Behind the cutters of a track mower hangs a metal screen. This part narrows the gap between that screen's lower edge and the ground, so that stones do not fly at the operator.

Datum: the screen's row of five M6 screws, 200 mm apart, the middle one on the centre line.
- The screen ends 63 mm below the row within 215 mm of the centre, and 11 mm below it from 245 to 428 mm.
- Knives run 56 mm below the row, out to 219 mm. Cords run 14 mm below it, out to 498 mm.
- With the cutters lowered, sleepers pass 118 mm below the row, and the rail feet begin at 502 mm.
- A 22 mm wide strip clamps the part along the row.
- It must yield to ballast and recover. Rain and sun. 20 a year.

It has to stop stones yet drag over ballast unharmed, so it is 3 mm EPDM sheet, which also stands weather. At 20 a year it is laser-cut, with no die.

The hem follows the cutters. In the middle it hangs 93 mm below the screws: 37 mm lower than the knives and 30 mm lower than the metal screen, with 25 mm left over the sleepers. Between 215 and 245 mm it steps up to 47 mm, still 33 mm below the cords.

It is 930 mm wide, which leaves 37 mm to each rail foot. The top edge stands 11 mm above the screws, level with the edge of the clamping strip. Five 6.6 mm holes take the M6 screws, and the hem's corners are rounded to 8 mm so that no tear starts there.

CAD program (build123d, mm):

```python
"""Flap."""

import math
from build123d import *

Z = Vector(0, 0, 1)
SIDES = {-1: "left", 1: "right"}
CLEAR = {3: 3.4, 4: 4.5, 5: 5.5, 6: 6.6, 8: 9, 10: 11}
HEM_STEPS = ((215, 245), (428, 452))
FLAP_X, FLAP_T, FLAP_Z, FLAP_HEMS, FLAP_SCREWS = 465, 3, 115, (22, 68), (-400, -200, 0, 200, 400)
STRIP_W = 22


def at(point, z=Z, x=None):
    """A place: its origin, and where its z and x point."""
    return Location(Plane(origin=point, z_dir=z, x_dir=x))


def outline(points):
    """A face through corners (u, v), or (u, v, radius) where they are rounded."""
    spots, ends, edges = [Vector(*p[:2]) for p in points], [], []
    for i, (point, spot) in enumerate(zip(points, spots)):
        if len(point) < 3 or not point[2]:
            ends.append((spot, spot))
            continue
        back, on = (spots[i - 1] - spot).normalized(), (spots[(i + 1) % len(spots)] - spot).normalized()
        half = math.radians(back.get_angle(on)) / 2
        reach = point[2] / math.tan(half)
        crown = spot + (back + on).normalized() * (point[2] / math.sin(half) - point[2])
        ends.append((spot + back * reach, spot + on * reach))
        edges.append(Edge.make_three_point_arc(ends[-1][0], crown, ends[-1][1]))
    edges += [Edge.make_line(a[1], b[0]) for a, b in zip(ends, ends[1:] + ends[:1]) if (a[1] - b[0]).length > 1e-6]
    face = Face(Wire.combine(edges)[0])
    return face if face.normal_at().Z > 0 else -face


def pad(face, start, end, plane=Plane.XY, mode=Mode.ADD):
    """Extrudes a sketch on a plane between two coordinates of the axis that is square to it."""
    way = Vector(*(abs(c) for c in plane.z_dir))
    extrude((plane * face).moved(Location(way * min(start, end))), abs(end - start), dir=way, mode=mode)


def rods(d, spots, start, end, plane=Plane.XY, mode=Mode.ADD):
    """Cylinders at spots on a plane, between two coordinates of the axis that is square to it."""
    way = Vector(*(abs(c) for c in plane.z_dir))
    with Locations(*[at(plane.from_local_coords(spot) + way * (start + end) / 2, way) for spot in spots]):
        Cylinder(d / 2, abs(end - start), mode=mode)


def holes(d, spots, start, end, plane=Plane.XY):
    rods(d, spots, start, end, plane, Mode.SUBTRACT)


def plate(face, t, *drilled):
    """A flat piece on z = 0 with holes (diameter, spots)."""
    with BuildPart() as piece:
        pad(face, 0, t)
        for d, spots in drilled:
            holes(d, spots, 0, t)
    return piece.part


def screen(half, hems, top, datum):
    """The outline of the flap, which reaches lower behind the knives. It is drawn about datum, the height of the screw row."""
    side = [(x, z, 8) for xs, zs in zip(HEM_STEPS, zip(hems, hems[1:])) for x, z in zip(xs, zs)] + [(half, hems[-1], 8), (half, top, 0)]
    return outline([(s * x, z - datum, r) for s in SIDES for x, z, r in side[::s]])


result = plate(screen(FLAP_X, FLAP_HEMS, FLAP_Z + STRIP_W / 2, FLAP_Z), FLAP_T, (CLEAR[6], [(x, 0) for x in FLAP_SCREWS]))
```
